A laser seam sensor rides beside a robot's welding torch. It is screwed to a slide plate; a clamp sits on the torch. Your part joins plate and clamp, and lets the fitter shift the sensor 2 mm either way, square to the nozzle.

Datum: a point on the nozzle's axis, 155 mm behind the nozzle's end. x runs toward the end, z square to it. Plate and clamp offer flat faces in one plane.
- Slide plate: x −137 to −12, M4 threads at (−21, −33) and (−21, −53).
- Clamp: x 16 to 48, M4 threads at (23, −33) and (23, −49).

Sensor and plate weigh 0.42 kg, centred at x = −84. Count twice that weight, 8.2 N, in any direction, since the wrist turns over. Expect spatter and heat from the arc. One per robot, 300 robots a year.

Both faces lie in one plane, so a flat plate bridges them. It is laser-cut from 4 mm aluminium 6061-T6: light on the wrist, with no bends to hold true.

The plate measures 61 × 38 mm and laps 18 mm over the slide plate and 15 mm over the clamp. Two 4.5 mm holes fix it to the clamp. On the other side, one slot 4.5 mm wide takes both screws. Its end centres are 24 mm apart and the screws 20 mm, which gives the 2 mm each way. Two screws in one slot also keep the sensor from turning while it is set.

The slot leaves the weakest section, 9.5 mm of metal. With the load square to the plate, 8.2 N × 63 mm over 9.5 × 4²/6 mm³ is about 20 MPa, far below what the alloy stands.

CAD program (CadQuery, mm):

```python
"""Sensor link, drawn flat: y here is the brief's z, and the face on z = 0 lies against slide plate and clamp. The cross slot sets the sensor's distance from the nozzle."""

import cadquery as cq

CLEAR = {2.5: 2.9, 3: 3.4, 4: 4.5, 5: 5.5, 6: 6.6, 8: 9, 10: 11, 12: 14}  # clearance holes


def grid(across, along):
    return [(a, b) for a in across for b in along]


SLIDE_T = 4
LINK_SCREWS = (grid((-21,), (-33, -53)), grid((23,), (-33, -49)))


def plate(a0, a1, b0, b1, r, t):
    """A laser-cut blank with round corners."""
    return (
        cq.Workplane("XY")
        .center((a0 + a1) / 2, (b0 + b1) / 2)
        .rect(a1 - a0, b1 - b0)
        .extrude(t)
        .edges("|Z")
        .fillet(r)
    )


(x, high), (_, low) = LINK_SCREWS[0]

result = (
    plate(-30, 31, -62, -24, 6, SLIDE_T)
    .faces(">Z")
    .workplane(origin=(0, 0, 0))
    .pushPoints(LINK_SCREWS[1])
    .hole(CLEAR[4])
    .faces(">Z")
    .workplane(origin=(0, 0, 0))
    .moveTo(x, (low + high) / 2)
    .slot2D(high - low + 4 + CLEAR[4], CLEAR[4], 90)
    .cutThruAll()
)
```
